A collet fixture for milling machines is clamped by swinging a cast yoke by hand. We need the grip that extends the yoke's stem. All positions run outward along the stem's axis from its end face.

- The stem is 17 mm across, with an M12 × 1.25 thread 17.5 mm deep in its end.
- A lock nut 6 mm thick bears on the end face. It must be able to back off 2 mm while the grip is screwed in.
- The hand pulls and pushes across the axis, centred 80 mm out. At worst, 200 N acts at the outer end.
- With the fixture upright and clamped, the machine table lies 21.7 mm from the axis at the end face and falls away at 13.6 degrees. Fingers need 24 mm between grip and table from 42 mm outward.
- It is held with wet hands, among coolant and chips.
- We need 1,000 a year.

Bending is worst at the threaded end. With 200 N at the tip, 118 mm from the stem, the moment is 23.6 N m. On the 10.5 mm thread root that makes 23,600 / 113 = about 210 MPa, before the thread's notch effect. I chose 42CrMo4 to leave margin for that notch and for knocks.

The piece is round throughout, so it is turned from bar, then chromed against coolant.

The stud goes 15 mm into the stem, short of the thread's end, so the lock nut sets the grip and not the bottom of the hole. The thread continues to 9 mm outside, which gives the 6 mm nut 3 mm to back off. It runs out without a neck, as an undercut would weaken the bar close to the nut.

The grip widens from 13 to 15 mm toward its end, which helps a wet hand stay on. At 42 mm out it leaves about 25 mm above the table; a 20 mm bar would leave only 22. It ends 38 mm beyond the hand's centre, about half a hand's width, with a 2.5 mm bevel for the palm.

CAD program (FreeCAD, mm):

```python
"""Handle."""

import FreeCAD as App
import Part
from FreeCAD import Vector

HANDLE_THREAD = 12
HANDLE_STUD = 15
HANDLE_ROOT, HANDLE_L, HANDLE_ROOT_D, HANDLE_END_D, HANDLE_BEVEL = 13, 118, 13, 15, 2.5


def section(*corners):
    """The half section of a turned piece, from (diameter, station) corners."""
    points = [Vector(d / 2, 0, z) for d, z in corners]
    return Part.Face(Part.makePolygon(points + points[:1]))


def handle_profile():
    """Stations run from the end of the yoke's stem."""
    return [(HANDLE_THREAD - 2, -HANDLE_STUD), (HANDLE_THREAD, 1 - HANDLE_STUD), (HANDLE_THREAD, HANDLE_ROOT - 2), (HANDLE_ROOT_D, HANDLE_ROOT),
            (HANDLE_END_D, HANDLE_L - HANDLE_BEVEL), (HANDLE_END_D - 2 * HANDLE_BEVEL, HANDLE_L)]


handle = section((0, -HANDLE_STUD), *handle_profile(), (0, HANDLE_L)).revolve(Vector(0, 0, 0), Vector(0, 0, 1), 360)

result = handle
Part.show(result)
```
